Design the shaft of a vacuum pump spindle: 45,000 rpm, a 1.5 kg rotor overhanging at the top, a motor armature at the bottom. Heights are from the shaft's lower end.

- Nut: M10 × 0.75, from 1.5 to 5.5, tightened with 14 N m. It pulls with 8 kN.
- Armature: bore 11 mm, from 5.5 to 44.5. It goes on cold and is clamped against the lower bearing.
- Bearings, 12 mm bore: 44.5 to 52.5 and 90.5 to 98.5, with a loose spacer between. The upper one needs a stop above it.
- Purge ring: bore 18 mm, 103.5 to 107.5, with a 0.25 mm gap to the shaft.
- Rotor seat: end face at 125.5. The rotor's spigot is 12.01 mm × 10 long; its M6 screw reaches down to 100.5.
- Everything must run true, and the shaft must be held while nut and screw are tightened.
- 1,000 a year.

True running comes from ground seats, so the shaft is turned from 42CrMo4, hardened to 34 HRC and ground. Its narrowest section, the 8.8 mm thread relief around the key hole, sees 8,000 N / 40 mm² = 200 MPa, far below yield.

A 17.5 mm collar above the upper bearing is the stop for the clamped column and forms the purge gap. It also holds the rotor's socket, 12 mm × 11, so the spigot never bottoms. The M6 thread below runs 16 mm deep.

The bearing seats are 12.002 mm, and the shaft is relieved to 11.8 between them, so the upper bearing slides freely most of the way. The armature grips only two short lands of 11.01 mm, so the nut can draw it home. The step from 11 to 12 mm lies 0.5 mm inside the lower bearing; the armature therefore presses on the bearing, not on the step.

A broached 5 mm hexagon in the lower end takes a key for holding.

The part in FreeCAD (millimetres):

```python
"""Shaft."""

import math

import FreeCAD as App
import Part
from FreeCAD import Vector

BEARING_GRIP = 0.002
ARMATURE_GRIP = 0.01
HUB_Z = 133
SPIGOT_D, SPIGOT_L = 12, 10  # the rotor's aluminium spigot stands in the steel shaft, so speed and heat tighten the fit
ARMATURE_BORE = 11
BEARING_BORE = 12
BEARING_W = 8
LOWER_BEARING_Z, UPPER_BEARING_Z = 52, 98
SHAFT_Z = 7.5
SHAFT_THREAD_D = 10
SHAFT_THREAD_L = 7.5
SHAFT_RAMP = 0.5
COLLAR_D = 17.5
SHAFT_L, SHAFT_SOCKET_L = HUB_Z - SHAFT_Z, SPIGOT_L + 1
SHAFT_WAIST, SPACER_LAND = 11.8, 3  # relieved between the bearing seats, which run on under the spacer's ends
ARMATURE_WAIST, ARMATURE_LAND = 10.8, 3  # the armature is centred on two short lands, so that the nut can draw it home
STEP_INSET = 0.5  # the shaft's step lies inside the lower bearing, so that the armature bears on the ring
KEY_AF, KEY_L, KEY_PILOT, KEY_PILOT_L, CENTRE_D = 5, 6, 5.1, 8, 6.5  # a hexagon key holds the shaft while nut and rotor screw are tightened
SHAFT_TAP = (6, 16, 5, 19)  # the screw has five turns in it when the spigot begins to grip
UP, DOWN = Vector(0, 0, 1), Vector(0, 0, -1)


def outline(*corners):
    """Half section of a turned piece through (radius, height) corners; a third number chamfers the corner."""
    points = []
    for before, (r, z, *cut), after in zip(corners[-1:] + corners, corners, corners[1:] + corners):
        here = Vector(r, 0, z)
        if cut:
            for other in (before, after):
                points.append(here + (Vector(other[0], 0, other[1]) - here).normalize() * cut[0])
        else:
            points.append(here)
    return Part.Face(Part.makePolygon(points + points[:1]))


def groove(inner_d, outer_d, z, width):
    """A groove in a half section, centred on z."""
    low, high = z - width / 2, z + width / 2
    return (outer_d / 2, low), (inner_d / 2, low), (inner_d / 2, high), (outer_d / 2, high)


def sink(base, direction, *steps):
    """A hole of (diameter, depth) steps, from base along direction."""
    return [Part.makeCylinder(d / 2, depth, base, direction) for d, depth in steps]


def tapped(tap, base):
    d, depth, core, drilled = tap
    return sink(base, DOWN, (core, drilled), (d, depth))


lower, upper, floor = LOWER_BEARING_Z - SHAFT_Z, UPPER_BEARING_Z - SHAFT_Z, SHAFT_L - SHAFT_SOCKET_L
thread, armature, seat = SHAFT_THREAD_D / 2, (ARMATURE_BORE + ARMATURE_GRIP) / 2, (BEARING_BORE + BEARING_GRIP) / 2
start, end = lower + BEARING_W + SPACER_LAND, upper - SPACER_LAND
first, last, step = SHAFT_THREAD_L + SHAFT_RAMP + ARMATURE_LAND, lower - ARMATURE_LAND, lower + STEP_INSET

section = outline(
    (0, 0), (thread, 0, 0.6), *groove(SHAFT_THREAD_D - 1.2, SHAFT_THREAD_D, SHAFT_THREAD_L - 0.8, 1.6),
    (armature, SHAFT_THREAD_L + SHAFT_RAMP), (armature, first),
    (ARMATURE_WAIST / 2, first + SHAFT_RAMP), (ARMATURE_WAIST / 2, last - SHAFT_RAMP), (armature, last), (armature, step), (seat, step + SHAFT_RAMP),
    (seat, start), (SHAFT_WAIST / 2, start + SHAFT_RAMP), (SHAFT_WAIST / 2, end - SHAFT_RAMP), (seat, end), (seat, upper + BEARING_W),
    (COLLAR_D / 2, upper + BEARING_W, 0.5), (COLLAR_D / 2, SHAFT_L, 0.2), (SPIGOT_D / 2, SHAFT_L, 0.5), (SPIGOT_D / 2, floor), (0, floor))
shaft = section.revolve(Vector(0, 0, 0), UP, 360)

for tool in tapped(SHAFT_TAP, Vector(0, 0, floor)):
    shaft = shaft.cut(tool)

for tool in sink(Vector(0, 0, 0), UP, (KEY_PILOT, KEY_PILOT_L)):
    shaft = shaft.cut(tool)
shaft = shaft.cut(Part.makeCone(CENTRE_D / 2, 0, CENTRE_D / 2 * math.sqrt(3)))

key_r = KEY_AF / math.sqrt(3)
hexagon = [Vector(key_r * math.cos(math.radians(a)), key_r * math.sin(math.radians(a)), 0) for a in range(0, 360, 60)]
key = Part.Face(Part.makePolygon(hexagon + hexagon[:1])).extrude(UP * KEY_L)
shaft = shaft.cut(key)

result = shaft.removeSplitter()
Part.show(result)
```
